The formed ABS front of a bench instrument has to stand by itself when the housing is off, and two of these hold it up on a steel bridge. Zero is the bridge's top and the back face of the front panel. The panel's back is flat from 47 mm upwards, and below it the rear edge of an ABS ledge lies in the same plane from 37 to 47 mm. The bridge, 2.3 mm thick, begins 29 mm behind the panel and can be reached from below. There is a free strip 30 mm wide and 100 mm deep. A person leaning on the front puts 50 N on each, 150 mm above the bridge. No fixing may show from the front. That makes 300 a year.

No fixing may show, so the stay is bonded to the panel and screwed to the bridge from below. ABS is the natural material, since the same adhesive joins it to panel and ledge. I rout it from 20 mm sheet.

It is a gusset 182 mm tall. Its straight front edge bonds to the ledge and to 135 mm of the panel. The foot is 76 mm long, because the first 29 mm hang in front of the bridge and the rest must carry the screws. From there the back slopes up to a 16 mm top, which saves material where the bending is small.

Two M4 threads, 15 mm deep, enter the foot 39 and 63 mm behind the panel. Leaning gives 7.5 N m, which puts about 200 N on the more heavily loaded screw and roughly 2 MPa in the plastic threads.

The model, in build123d:

```python
"""Front stay, lying on its side: x runs to the rear and y up; the brief's zero is at x = 309, y = 288."""

from build123d import *

Y = Vector(0, 1, 0)
BELOW = (Align.CENTER, Align.CENTER, Align.MAX)
PITCH = {3: 0.5, 4: 0.7, 5: 0.8, 6: 1, 8: 1.25, 12: 1.75, 16: 1.5}
SKIN = 3
FACE_Y = 306
BRIDGE_TOP = 288
STAY_T = 20
STAY_BACK = 385
STAY_TOP = 470
STAY_SCREW_Y = (348, 372)


def facing(points, way):
    """A place at each point, with its z along way."""
    return [Location(Plane(origin=p, z_dir=way)) for p in points]


def on_y(y, points, way=Y):
    return facing([(x, y, z) for x, z in points], way)


def drill(places, d, depth):
    with Locations(*places):
        Cylinder(d / 2, depth, align=BELOW, mode=Mode.SUBTRACT)


def tap(places, d, depth):
    """Blind thread, with its core hole three pitches deeper."""
    drill(places, d, depth)
    drill(places, d - PITCH[d], depth + 3 * PITCH[d])


front = FACE_Y + SKIN
with BuildPart() as stay:
    with BuildSketch():
        Polygon((front, BRIDGE_TOP), (STAY_BACK, BRIDGE_TOP), (STAY_BACK, BRIDGE_TOP + 12), (front + 16, STAY_TOP), (front, STAY_TOP), align=None)
    extrude(amount=STAY_T)
    tap(on_y(BRIDGE_TOP, [(y, STAY_T / 2) for y in STAY_SCREW_Y], -Y), 4, 15)

result = stay.part
```
